Two end plates of a camera's dry drive frame are held apart at three places, and this is the lowest, 50 mm under the tilt axis, where 9.5 mm remain to the housing's wall. The plates' inner faces are 58 mm apart; each has a 7 mm recess, 1.5 mm deep, round a hole for an M4 cap screw whose tip reaches 8.4 mm past the face. A side push on one plate can reach 140 N in all, and 200 frames are made a year.

A round bar between two faces is the simplest spacer, and it can be turned complete from 6061 rod. The 10 mm diameter leaves 4.5 mm to the housing's wall. If it took the whole 140 N alone, held at both ends, it would bend to about 140 × 29 / 96 = 42 MPa, far below the alloy's yield.

The shoulders are 58 mm apart and set the spacing. Beyond each shoulder a 6.9 mm pilot, 1.3 mm long, drops into the plate's recess. It places the pillar without dowels, and since it is 0.2 mm shorter than the recess, the shoulder always seats first.

The M4 threads are 11 mm deep from the pilots' ends, so the screws cannot bottom. The piece is the same from either end and cannot be fitted wrongly. It stays dry and is left bare.

The model, in build123d:

```python
"""Pillar."""

from build123d import *

PITCH = {2: 0.4, 2.5: 0.45, 3: 0.5, 4: 0.7, 5: 0.8}  # ISO metric coarse
BREAK = 0.3
FRAME_SPAN = 58
FRAME_THREAD = 11
PILLAR_D = 10
PILLAR_SEAT_D = 7
PILLAR_SEAT = 1.5
CUT = Mode.SUBTRACT


def rod(d, z0, z1, mode=Mode.ADD):
    with Locations((0, 0, (z0 + z1) / 2)):
        Cylinder(d / 2, abs(z1 - z0), mode=mode)


def bore(d, z0, z1):
    rod(d, z0, z1, CUT)


def tapped(m, depth):
    """A blind thread down from z = 0, drilled three pitches deeper."""
    bore(m, 0, -depth)
    bore(m - PITCH[m], 0, -depth - 3 * PITCH[m])


def rims(builder, *circles):
    """The round edges about the z axis, each given as (diameter, height)."""
    round_edges = builder.edges().filter_by(GeomType.CIRCLE)
    return [e for e in round_edges for d, z in circles if abs(e.radius - d / 2) < 1e-3 and (e.arc_center - Vector(0, 0, z)).length < 1e-3]


PILLAR_PILOT_D, PILLAR_PILOT_L = PILLAR_SEAT_D - 0.1, PILLAR_SEAT - 0.2
PILLAR_ENDS = (-PILLAR_PILOT_L, FRAME_SPAN + PILLAR_PILOT_L)

with BuildPart() as pillar:
    rod(PILLAR_D, 0, FRAME_SPAN)
    rod(PILLAR_PILOT_D, *PILLAR_ENDS)
    chamfer(rims(pillar, *((PILLAR_PILOT_D, z) for z in PILLAR_ENDS)), BREAK)
    with Locations(Pos(0, 0, PILLAR_ENDS[0]) * Rot(180, 0, 0), (0, 0, PILLAR_ENDS[1])):
        tapped(4, FRAME_THREAD)

result = pillar.part
```
